- Carries a sack gripper's two beams under a robot's rotary union.
- Datum: the robot's flange face and turning axis; heights count downward.
- At 44 mm: the union, 180 across, with an 80 mm pilot that reaches 6 lower. Six 11 mm holes through the union, on a 125 circle, lead to M10 threads, 19 deep, in the flange. A 10 mm dowel sits on that circle, 30° from a screw.
- At 88 mm: tops of two beams, each 45 wide, centred 100 to each side, with a slot for M8 nuts along the middle.
- The union's fixed ring reaches down to 20 mm and turns past.
- Gearbox oil drains down the axis.
- Load: 100 kg, centred 0.3 m lower, at 2 g downward and 1.3 g sideways in any direction.
- Every kilogram saved is payload. 200 a year.

A round seat above and two long seats below, only 44 mm apart, with as little mass as possible: that is a casting. Aluminium A356 in sand suits 200 a year, and only the top, the bottom and the seats of the screw heads are faced. On raw sand-cast skin all ten heads would seat unevenly and lose clamping force. So each has a cast pad, 24 across, with 3 mm of stock, as on the top and bottom. It is spot-faced down to the 20 mm deck or the 14 mm foot, 18 across for M10 and 15 for M8. The rims that remain weigh under 20 g in all; 3 mm more over the whole underside of the deck would weigh about 250 g.

The deck is 20 thick. The M10 x 80 screws then reach 16 mm into the flange. Below it a pocket of 178 x 208 takes out the mass and gives access to the screw heads. The 80 mm bore goes right through, for the pilot and the draining oil.

Four M8 screws at ±165 mm hold the beams through 14 mm feet. A beam is loaded most by a stop across the beams, which are only 200 apart: 980 N from the weight and about 1,910 from the stop, 2,890 N on one beam, or 1,445 at each screw. A stop about 31° off that line also tips the load lengthwise, over the 330 mm between the screws, and brings one screw to about 1,610 N. Two side webs, 60 high and about 12.5 thick, carry this to the deck, 62 mm away, at roughly 13 MPa. They slope down toward the ends, where the moment fades, and their tops stay 8 mm below the union's fixed ring.

The part in CadQuery (millimetres):

```python
"""Gripper adapter. The origin is where the turning axis meets the robot's flange face; z points up, so heights below the flange are negative."""

from math import cos, radians, sin, tan
import cadquery as cq

STOCK = 3
LEAD_IN = 0.8
DOWEL = (10, 24)
CLEAR = {8: 9, 10: 11}
POINT_ANGLE = 118
TOOL_CIRCLE = 125
TOOL_PILOT = 80
TOOL_DOWEL_ANGLE = 30
SWIVEL_H = 44
SWIVEL_D = 180
RAIL_W = 45
RAIL_Y = 100
RAIL_TOP = -88
ADAPTER_L, ADAPTER_SCREW_X, ADAPTER_UNDER = 430, 165, -64
BLOCK_FOOT = 14


def polar(r, angle):
    return r * cos(radians(angle)), r * sin(radians(angle))


def slab(w, h, r, z0, z1, draft, y=0):
    """A rectangle with rounded corners, raised from z0 to z1 and narrowing by the draft."""
    oblong = cq.Sketch().rect(w, h).vertices().fillet(r)
    return cq.Workplane("XY", origin=(0, y, z0)).placeSketch(oblong).extrude(z1 - z0, taper=draft)


def facing_down(z):
    return cq.Workplane(cq.Plane((0, 0, z), (1, 0, 0), (0, 0, -1)))


TOOL_DOWEL = polar(TOOL_CIRCLE / 2, TOOL_DOWEL_ANGLE)
RAIL_EDGE = RAIL_Y + RAIL_W / 2

sole, half = RAIL_TOP - STOCK, ADAPTER_L / 2

# side webs
side_view = (
    cq.Workplane("XZ")
    .polyline([(-half, -100), (half, -100), (half, -79), (105, -28), (-105, -28), (-half, -79)])
    .close()
    .extrude(200, both=True)
    .edges("|Y and >Z")
    .fillet(20)
)
webs = (
    slab(ADAPTER_L - 4, 14, 4, sole, -27, 1.5, y=RAIL_EDGE - 6)
    .mirror("XZ", union=True)
    .intersect(side_view)
)

feet = slab(ADAPTER_L, RAIL_W + 5, 8, sole, RAIL_TOP + BLOCK_FOOT, 2, y=RAIL_Y).mirror("XZ", union=True)
middle = slab(206, 2 * RAIL_EDGE - 8, 12, sole, -SWIVEL_H + STOCK, 2)
pocket = slab(178, 208, 16, sole - 1, ADAPTER_UNDER, 3).faces(">Z").edges().fillet(4)

# pads with stock for the screw heads
tool_pads = (
    facing_down(ADAPTER_UNDER + 1)
    .polarArray(TOOL_CIRCLE / 2, 0, 360, 6)
    .circle(12)
    .extrude(STOCK + 1, taper=2)
)
beam_pads = (
    cq.Workplane("XY", origin=(0, 0, RAIL_TOP + BLOCK_FOOT - 1))
    .rarray(2 * ADAPTER_SCREW_X, 2 * RAIL_Y, 2, 2)
    .circle(12)
    .extrude(STOCK + 1, taper=2)
)

casting = webs.union(feet).union(middle).cut(pocket).union(tool_pads).union(beam_pads)

rail_face = facing_down(RAIL_TOP).rect(ADAPTER_L + 8, 2 * RAIL_EDGE + 12).extrude(STOCK + 1)
swivel_face = cq.Workplane("XY", origin=(0, 0, -SWIVEL_H)).circle((SWIVEL_D + 4) / 2).extrude(STOCK + 1)

# the dowel hole, with the point of its pilot drill
dowel_r, pilot_r, dowel_depth = DOWEL[0] / 2, DOWEL[0] / 2 - 0.1, DOWEL[1] / 2 + 0.6
dowel_hole = (
    cq.Workplane("XZ", origin=(*TOOL_DOWEL, -SWIVEL_H))
    .polyline([
        (0, -dowel_depth - pilot_r / tan(radians(POINT_ANGLE / 2))),
        (pilot_r, -dowel_depth),
        (dowel_r, -dowel_depth),
        (dowel_r, 2),
        (0, 2),
    ])
    .close()
    .revolve(360, (0, 0, 0), (0, 1, 0))
)

result = (
    casting.cut(rail_face)
    .cut(swivel_face)
    .cut(dowel_hole)
    # pilot bore with a lead-in
    .copyWorkplane(cq.Workplane("XY", origin=(0, 0, -SWIVEL_H)))
    .cskHole(TOOL_PILOT, TOOL_PILOT + 2 * LEAD_IN, 90)
    # screw holes with spot faces
    .copyWorkplane(facing_down(ADAPTER_UNDER - STOCK))
    .polarArray(TOOL_CIRCLE / 2, 0, 360, 6)
    .cboreHole(CLEAR[10], 18, STOCK)
    .copyWorkplane(cq.Workplane("XY", origin=(0, 0, RAIL_TOP + BLOCK_FOOT + STOCK)))
    .rarray(2 * ADAPTER_SCREW_X, 2 * RAIL_Y, 2, 2)
    .cboreHole(CLEAR[8], 15, STOCK)
)
```
